On eight shaft ends in a robot, an M8 screw in the shaft's end has to keep a gear or a bearing from sliding off, and this part spreads its force. The shafts are 20 or 22 mm in diameter, and the piece to be held stands 0.5 mm beyond the shaft's end. On two of them that piece is a bearing whose inner ring is 27 mm across; touching the outer ring would brake it. On one, the part lies in a recess of 30 mm.

Keys carry all torque. The screw's head is 13 mm across and is tightened to 6 kN. It runs in grease, and 2,400 are needed each year.

Eight places share one washer, so the tightest of them set its size. An outside of 27 mm reaches over a 22 mm bore and still stays on the bearing's inner ring. It also drops into the 30 mm recess with 1.5 mm all round. The hole is 9 mm, the normal clearance for M8.

The washer bridges from the screw's head to a ring about 24.5 mm across, and so it bends. At 6 kN and 4 mm thickness the stress averages about 270 MPa over the section, which C45 bears; the hole's edge sees more and may yield slightly. Full preload of a high-strength screw would dish it, so the tightening limit matters.

It is turned and parted from bar in one clamping, with broken edges. There is no finish, because it lives in grease.

CAD program (CadQuery, mm):

```python
"""End washer."""

import cadquery as cq

EDGE = 0.5  # lead-in on turned edges
CLEARANCE = {4: 4.5, 5: 5.5, 6: 6.6, 8: 9, 10: 11, 12: 13.5, 16: 17.5}

WASHER_THICKNESS = 4

result = (
    cq.Workplane("XY")
    .circle(27 / 2)
    .circle(CLEARANCE[8] / 2)
    .extrude(WASHER_THICKNESS)
    .faces("|Z")
    .edges()
    .chamfer(EDGE)
)
```
